This shaft carries a motor's rotor and drives a polishing pad on a 6 mm crank: 8,000 rpm, 0.7 N m peak, 50 N thrust, spray at the lower end.

From the fan's seating face (z = 0), upward:
- Fan pilot: 45 mm bore, 4.2 deep.
- Seal carrier from z = 4.8; seal for a 15 mm shaft, z = 5.3 to 8.3.
- Bearing, 12 mm bore, z = 8.6 to 16.6, with a 12 x 1 retaining ring above.
- Rotor, 10 mm bore, z = 22.3 to 42.5, with a 3 x 3 x 12 key centred at 32.3.
- Bearing, 8 mm bore, z = 46.5 to 53.5, free to slide.

The fan needs M4 threads at (-17, ±7), M3 threads at 19.5 mm radius, ±78 degrees, and a 3 mm dowel at x = -18.5. At x = 6 a 32 mm bearing's outer ring rests on the seating face; the pad spindle's end turns inside it, 19 mm across, to z = 1.9. Yearly need: 400.

Torque hardly matters here: even on the 8.2 mm left under the keyway, 0.7 N m gives 16 × 700 / (π × 8.2³) = 6.5 MPa. The bearings, seal and fan set the sizes.

The shaft is turned from 42CrMo4 in one piece with its head. The seal land is induction-hardened to resist the lip, the pilot and seats are ground, and nickel keeps off rust.

Diameters fall from 15 to 12, 10 and 8 mm, so seal, bearings and rotor go on from the top. The 12 mm seat is a press fit and the 8 mm one has 0.01 mm of play, which lets that bearing float.

The head is 44.96 mm across and 4.3 thick, so it ends 0.5 mm under the seal's carrier and flings water outward. Its threads go right through, to use all the thickness. A relief 22 mm across and 2.3 deep, 6 mm off centre, clears the spindle's end by 0.4 mm. Its corner is rounded to 0.8 mm, as only 2 mm of head remains above it.

The model, in FreeCAD:

```python
"""Shaft. Its head bears on the outer ring of the spindle's bearing, and flings spray away from the seal."""

import math
import FreeCAD as App
import Part
from FreeCAD import Vector

EDGE = 0.4  # broken edges and lead-ins
SLIP = 0.04  # comes off a pilot's diameter
PRESS = 0.02  # interference of pins, hubs and plugs
SEAT, FLOAT = 0.01, 0.01  # interference of the fixed inner rings, and play of the floating one
ECCENTRIC = 6
HOOK_T = 2
FOAM_H = 11
PAD_PLATE_PROUD = 0.5
PAD_WASHER_T = 1
UPPER_BEARING = (8, 22, 7, 12.5)  # 608
LOWER_BEARING = (12, 28, 8, 17.1)  # 6001
PAD_BEARING = (12, 32, 15.9, 17.2)
RING_GROOVE_D = 11.5
RING_GROOVE_W = 1.1
SPINDLE_COLLAR_H = 4.1
HEAD_D, HEAD_T, HEAD_RELIEF_D, HEAD_RELIEF_H, HEAD_RELIEF_ROUND = 45, 4.3, 22, 2.3, 0.8
SEAL_LAND_D, SEAL_LAND_TOP = 15, 8.6
ROTOR_SEAT_D, ROTOR_SEAT_FROM = 10, 22.3
SHAFT_TOP = 53.5
KEY_W, KEY_L, KEYWAY_DEPTH = 3, 12, 1.8  # DIN 6885
WEIGHT_SCREWS = [(-17, 7), (-17, -7)]
FAN_SCREW_R = 19.5
FAN_SCREW_ANGLES = (-78, 78)
FAN_DOWEL_X = -18.5
STACK_H = 20
CASE_H = 29.4
LOWER_BEARING_DROP = 9
UPPER_BOSS_DROP = 0.5
WAVE_GAP = 4
DOWEL_D = 3
FOAM_Z = HOOK_T
PAD_TOP = FOAM_Z + FOAM_H + PAD_PLATE_PROUD
SPINDLE_Z = PAD_TOP + PAD_WASHER_T
PAD_BEARING_Z = SPINDLE_Z + SPINDLE_COLLAR_H
SHAFT_Z = PAD_BEARING_Z + PAD_BEARING[2]
LOWER_BEARING_Z = SHAFT_Z + SEAL_LAND_TOP
CASE_Z = LOWER_BEARING_Z + LOWER_BEARING_DROP
UPPER_CAP_Z = CASE_Z + CASE_H
UPPER_BEARING_Z = UPPER_CAP_Z - UPPER_BOSS_DROP
ROTOR_SEAT_TOP, KEY_Z = UPPER_BEARING_Z - WAVE_GAP - SHAFT_Z, ROTOR_SEAT_FROM + STACK_H / 2


def polar(radius, angle):
    return radius * math.cos(math.radians(angle)), radius * math.sin(math.radians(angle))


def circle_of(radius, angles):
    return [polar(radius, angle) for angle in angles]


def half_section(points):
    """The face to revolve about Z. A point is radius and height, and a third number rounds that corner."""
    corners = [Vector(p[0], 0, p[1]) for p in points]
    edges = []
    last = corners[0]
    for i in range(1, len(points)):
        corner = corners[i]
        if len(points[i]) == 3:
            size = points[i][2]
            back = (corners[i - 1] - corner).normalize()
            ahead = (corners[i + 1] - corner).normalize()
            half = back.getAngle(ahead) / 2
            start = corner + back * (size / math.tan(half))
            middle = corner + (back + ahead).normalize() * (size / math.sin(half) - size)
            end = corner + ahead * (size / math.tan(half))
            edges.append(Part.LineSegment(last, start).toShape())
            edges.append(Part.Arc(start, middle, end).toShape())
            last = end
        else:
            edges.append(Part.LineSegment(last, corner).toShape())
            last = corner
    edges.append(Part.LineSegment(last, corners[0]).toShape())
    return Part.Face(Part.Wire(edges))


FAN_SCREWS = circle_of(FAN_SCREW_R, FAN_SCREW_ANGLES)


def shaft_outside():
    """The upper journal is a sliding fit: the load turns with it, so the inner ring doesn't creep."""
    head, land, groove = (HEAD_D - SLIP) / 2, SEAL_LAND_D / 2, RING_GROOVE_D / 2
    lower, rotor, upper = (LOWER_BEARING[0] + SEAT) / 2, (ROTOR_SEAT_D + PRESS) / 2, (UPPER_BEARING[0] - FLOAT) / 2
    ring = SEAL_LAND_TOP + LOWER_BEARING[2]
    return [(head - EDGE, 0), (head, EDGE), (head, HEAD_T - EDGE), (head - EDGE, HEAD_T), (land, HEAD_T, 0.4), (land, SEAL_LAND_TOP - 1), (land - EDGE, SEAL_LAND_TOP),
            (lower, SEAL_LAND_TOP), (lower, ring), (groove, ring), (groove, ring + RING_GROOVE_W), (lower, ring + RING_GROOVE_W),
            (lower, ROTOR_SEAT_FROM - 0.3), (lower - 0.3, ROTOR_SEAT_FROM), (rotor, ROTOR_SEAT_FROM), (rotor, ROTOR_SEAT_TOP - 0.3),
            (rotor - 0.3, ROTOR_SEAT_TOP), (upper, ROTOR_SEAT_TOP), (upper, SHAFT_TOP - EDGE), (upper - EDGE, SHAFT_TOP)]


def head_hole(radius, x, y):
    return Part.makeCylinder(radius, HEAD_T + 2, Vector(x, y, -1))


def keyway():
    floor, side, straight = ROTOR_SEAT_D / 2 - KEYWAY_DEPTH, KEY_W / 2, (KEY_L - KEY_W) / 2
    a = Vector(floor, side, KEY_Z - straight)
    b = Vector(floor, side, KEY_Z + straight)
    c = Vector(floor, -side, KEY_Z + straight)
    d = Vector(floor, -side, KEY_Z - straight)
    slot = Part.Wire([
        Part.LineSegment(a, b).toShape(),
        Part.Arc(b, Vector(floor, 0, KEY_Z + KEY_L / 2), c).toShape(),
        Part.LineSegment(c, d).toShape(),
        Part.Arc(d, Vector(floor, 0, KEY_Z - KEY_L / 2), a).toShape(),
    ])
    return Part.Face(slot).extrude(Vector(KEY_W, 0, 0))


shaft = half_section([(0, 0), *shaft_outside(), (0, SHAFT_TOP)]).revolve(Vector(0, 0, 0), Vector(0, 0, 1), 360)

relief = Part.makeCylinder(HEAD_RELIEF_D / 2, HEAD_RELIEF_H + 1, Vector(ECCENTRIC, 0, -1))
relief = relief.makeFillet(HEAD_RELIEF_ROUND, [e for e in relief.Edges if e.CenterOfMass.z > HEAD_RELIEF_H - 0.1])
shaft = shaft.cut(relief)

for x, y in WEIGHT_SCREWS:
    shaft = shaft.cut(head_hole(2, x, y))  # M4
for x, y in FAN_SCREWS:
    shaft = shaft.cut(head_hole(1.5, x, y))  # M3
shaft = shaft.cut(head_hole((DOWEL_D - PRESS) / 2, FAN_DOWEL_X, 0))
shaft = shaft.cut(keyway())

result = shaft
Part.show(result)
```
